A drone wing with 0.8 mm plastic skins needs a rib where its chord is 254 mm, 12% thick with 2% camber plus 1 mm on each face, 32.5 mm deep in all, and the leading edge lies 68 mm ahead of a 22 mm carbon tube that runs 4 mm above the chord plane. Six plastic strips, 1.5 mm thick and 8 mm deep, run through it along the skins and are slotted to half their depth there: measured aft of the tube's axis, at -29, 16, 52 and 87 mm on top and at 16 and 97 mm below. The rib passes on about 25 N of lift at 3.8 g, must let the skins lengthen along the tube in hot sun, and has to let servo and sensor leads through just behind the tube; 200 are made a year.

Twenty-five newtons ask little of a rib, so its shape is set by what passes through it. I laser-cut it from 3 mm plywood, which takes glue well along the edge and costs no tooling.

The tube's hole is 22.3 mm. With 0.3 mm of play and no glue, the rib slides when the plastic skins grow more than the carbon. At least 3.6 mm of wood remains between the hole and the lower skin.

Each strip drops into a notch 1.8 mm wide and 4.1 mm deep, which meets the slot in the strip. The two lock like egg-crate, and the strips space the ribs before any skin is on. A window for the leads opens 20 mm behind the tube's axis. I keep a 7 mm rim round it, so that nearly 3 mm of wood is left under a notch. The tail of the rib stops at 94% of the chord, short of the thin wedge where the skins meet.

The model, in build123d:

```python
"""Middle rib."""

import math
from typing import NamedTuple
from build123d import *

class Foil(NamedTuple):
    """An aerofoil section across X: leading edge, chord, thickness and camber (shares of the chord), half its depth at nose and trailing edge;
    on a curled and swept tip, its rise and how much the slants stretch it in z and y."""
    x: float
    le: float
    chord: float
    thick: float
    camber: float = 0
    nose: float = 0
    land: float = 0.7
    rise: float = 0
    stretch: float = 1
    skew: float = 1


BOND = 0.1  # glue line
SLIP = 0.3  # play of a rib's holes on the tubes and of its notches on the strips
PLY = 3  # aircraft plywood
PAD_T = 3
SKIN, NOSE_LAND, LAND = 0.8, 1.05, 0.85  # a land is the skin and half its glue line
ROOT_X = 100
CURL_X = 1140
WING = (Foil(ROOT_X, -85, 293, 0.12, 0.02, NOSE_LAND, LAND), Foil(CURL_X, -42, 195, 0.12, 0.02, NOSE_LAND, LAND))
SPAR, REAR_SPAR = (0, 4), (120, 3.5)  # y, z
SLEEVE_D = 22
JOINER_D = 20
REAR_SLEEVE_D = 12
TUBE_PLAY = 0.1
SLEEVE_L, JOINER_L, OUTER_SPAR_L, REAR_SLEEVE_L = 450, 900, 550, 305
SLEEVE_X, END_PLAY, PITCH_PLAY = ROOT_X + 1, PAD_T, 1.2  # END_PLAY is the gap between the joiner's end and the outer spar; PITCH_PLAY lengthens a rib's hole for the rear sleeve fore and aft
OUTER_SPAR_X = JOINER_L / 2 + END_PLAY
AILERON_X, AILERON_HINGE, AILERON_ROD_X, AILERON_RANGE = (623, 1121), (116.5, 102), 744, 20
RIB_X = (215, 510, AILERON_X[0] - 1.7, 810, 965, AILERON_X[1] + 1.7)
ROOT_RIB_W = 14
BOOM_RIB_W = 42
STRINGER = (1.5, 8)
STRIP_W = 15
STRIP_T = 0.5
HINGE_DEPTH = SKIN + BOND + STRIP_T / 2
BAY_AHEAD = 58
SERVO_AXIS = (8, 7)
BOOM_X = 397
STRINGERS = {  # from x, to x, and their shares of the chord under the upper skin and on the lower one
    "Inner stringer": (ROOT_X + ROOT_RIB_W, BOOM_X - BOOM_RIB_W / 2, [0.11 + 0.112 * k for k in range(7)], (0.22, 0.67)),
    "Short stringer": (ROOT_X + ROOT_RIB_W, 256, (), (0.45,)),
    "Outer stringer": (BOOM_X + BOOM_RIB_W / 2, 990, (0.15, 0.33, 0.47, 0.61), (0.33, 0.65))}


def about(middle, width):
    return middle - width / 2, middle + width / 2


def at(panel, x):
    """The section of a straight panel at x."""
    root, tip = panel
    t = (x - root.x) / (tip.x - root.x)
    return Foil(*(a + (b - a) * t for a, b in zip(root, tip)))


def height(f, y, side):
    """The upper (1) or lower (-1) surface of a four-digit NACA section."""
    s = min(max((y - f.le) / f.chord, 0), 1)
    half = 5 * f.thick * (0.2969 * math.sqrt(s) - 0.126 * s - 0.3516 * s ** 2 + 0.2843 * s ** 3 - 0.1036 * s ** 4)
    mean = f.camber * (1 - ((s - 0.4) / (0.4 if s < 0.4 else 0.6)) ** 2)
    return f.rise + f.stretch * (f.chord * (mean + side * half) + side * (f.nose + (f.land - f.nose) * s))


def surface(f, side, front=None, rear=None, wall=0.0, count=16):
    """One surface of a section from front to rear, wall under the skin."""
    a, b = (math.sqrt((y - f.le) / f.chord) for y in (f.le if front is None else front, f.le + f.chord if rear is None else rear))
    points = []
    for k in range(count + 1):
        y = f.le + f.chord * (a + (b - a) * k / count) ** 2
        lean = math.hypot(1, (height(f, y + 0.1, side) - height(f, y, side)) / 0.1)
        points.append(Vector(f.x, y, height(f, y, side) - side * wall * lean))
    return Edge.make_spline(points, parameters=list(range(count + 1)))


def closed(*parts):
    """A wire through edges and points in turn, with straight lines between them."""
    ends = [(p @ 0, p @ 1) if isinstance(p, Edge) else (Vector(p), Vector(p)) for p in parts]
    edges = []
    for part, (_, end), (start, _) in zip(parts, ends, ends[1:] + ends[:1]):
        edges += [part] if isinstance(part, Edge) else []
        edges += [Edge.make_line(end, start)] if (end - start).length > 1e-6 else []
    return Wire(edges)


def outline(f, front=None, rear=None, wall=0.0):
    return closed(surface(f, 1, front, rear, wall), surface(f, -1, front, rear, wall).reversed())


def inside(f):
    """The inner face of the wing skins."""
    back = 0.8 * SKIN
    chord = f.chord - back - SKIN / 2
    return f._replace(le=f.le + back, chord=chord, thick=f.thick * f.chord / chord, camber=f.camber * f.chord / chord, nose=f.nose - SKIN, land=f.land - SKIN)


WING_ROOM = tuple(inside(f) for f in WING)


def point(place, x=0, y=0, z=0):
    return (place * Pos(x, y, z)).position


def tangent_frame(panel, origin, x_dir, depth=0.0):
    """A frame on a panel's lower surface: X along x_dir, Y aft, Z into the panel."""
    aft = Vector(-x_dir.Y, x_dir.X, 0).normalized()
    spots = [origin + aft * d for d in (-8, 0, 8)]
    front, middle, rear = (Vector(p.X, p.Y, height(at(panel, p.X), p.Y, -1)) for p in spots)
    return Plane(middle + Vector(0, 0, depth), x_dir, x_dir.cross(rear - front)).location


class Control(NamedTuple):
    """A hinged surface of a panel: its span, the y of the hinge at both ends, the x of the horn and its travel."""
    panel: tuple
    span: tuple
    line: tuple
    horn_x: float
    travel: float

    def hinge_at(self, x):
        y = self.line[0] + (self.line[1] - self.line[0]) * (x - self.span[0]) / (self.span[1] - self.span[0])
        return Vector(x, y, height(at(self.panel, x), y, -1))

    @property
    def axis(self):
        return (self.hinge_at(self.span[1]) - self.hinge_at(self.span[0])).normalized()

    @property
    def hinge(self):
        return tangent_frame(self.panel, self.hinge_at(self.horn_x), self.axis, HINGE_DEPTH)

    @property
    def bay(self):
        return tangent_frame(self.panel, point(self.hinge, y=-BAY_AHEAD), self.axis)

    @property
    def linkage(self):
        """A frame on the servo's shaft whose Y points at the hinge."""
        shaft = point(self.bay, 0, *SERVO_AXIS)
        return Plane(shaft, self.axis, self.axis.cross(self.hinge.position - shaft)).location

    @property
    def reach(self):
        return (self.hinge.position - self.linkage.position).length

    def along(self, x):
        return (x - self.horn_x) / self.axis.X


AILERON = Control(WING, AILERON_X, AILERON_HINGE, AILERON_ROD_X, AILERON_RANGE)


def flat(shape, thickness):
    """A flat piece that lies about z = 0."""
    with BuildPart() as sheet:
        extrude(shape.moved(Pos(0, 0, -thickness / 2)), thickness, dir=(0, 0, 1))
    return sheet.part


def stringer_line(name, share, side):
    """Both ends of a stringer's bonded edge."""
    ends = []
    for x in STRINGERS[name][:2]:
        f = at(WING_ROOM, x)
        y = f.le + share * f.chord
        ends.append(Vector(x, y, side * (min(side * height(f, edge, side) for edge in about(y, STRINGER[0])) - BOND / 2)))
    return ends


def stringer_lines(name):
    return [(side, *stringer_line(name, share, side)) for side, shares in zip((1, -1), STRINGERS[name][2:]) for share in shares]


x = RIB_X[1]

f = at(WING_ROOM, x + PLY / 2)._replace(x=0)
hinged = AILERON_X[0] < x < AILERON_X[1]
rear = AILERON.hinge_at(x).Y - STRIP_W / 2 - 0.5 if hinged else f.le + 0.94 * f.chord
edge = Plane.YZ.to_local_coords(Face(outline(f, f.le + 0.012 * f.chord, rear, BOND)))
notches = [a + (b - a) * (x - a.X) / (b.X - a.X) for name in STRINGERS for _, a, b in stringer_lines(name) if a.X < x < b.X]
window = Plane.YZ.to_local_coords(Face(outline(f, 20, f.le + 0.58 * f.chord, STRINGER[1] - 1 if notches else 4)))
with BuildSketch() as hole:
    add(window)
    fillet(hole.vertices(), 2)
with BuildSketch() as plate:
    add(edge)
    add(hole.sketch, mode=Mode.SUBTRACT)
    for notch in notches:
        with Locations((notch.Y, notch.Z)):
            Rectangle(STRINGER[0] + SLIP, STRINGER[1] + 2 * BOND, mode=Mode.SUBTRACT)
    if x < OUTER_SPAR_X + OUTER_SPAR_L:
        with Locations(SPAR):
            Circle(((SLEEVE_D if x < SLEEVE_X + SLEEVE_L else JOINER_D - TUBE_PLAY) + SLIP) / 2, mode=Mode.SUBTRACT)
    if x < SLEEVE_X + REAR_SLEEVE_L:
        with Locations(REAR_SPAR):
            SlotCenterToCenter(PITCH_PLAY, REAR_SLEEVE_D + SLIP, mode=Mode.SUBTRACT)

result = flat(plate.sketch, PLY)
```
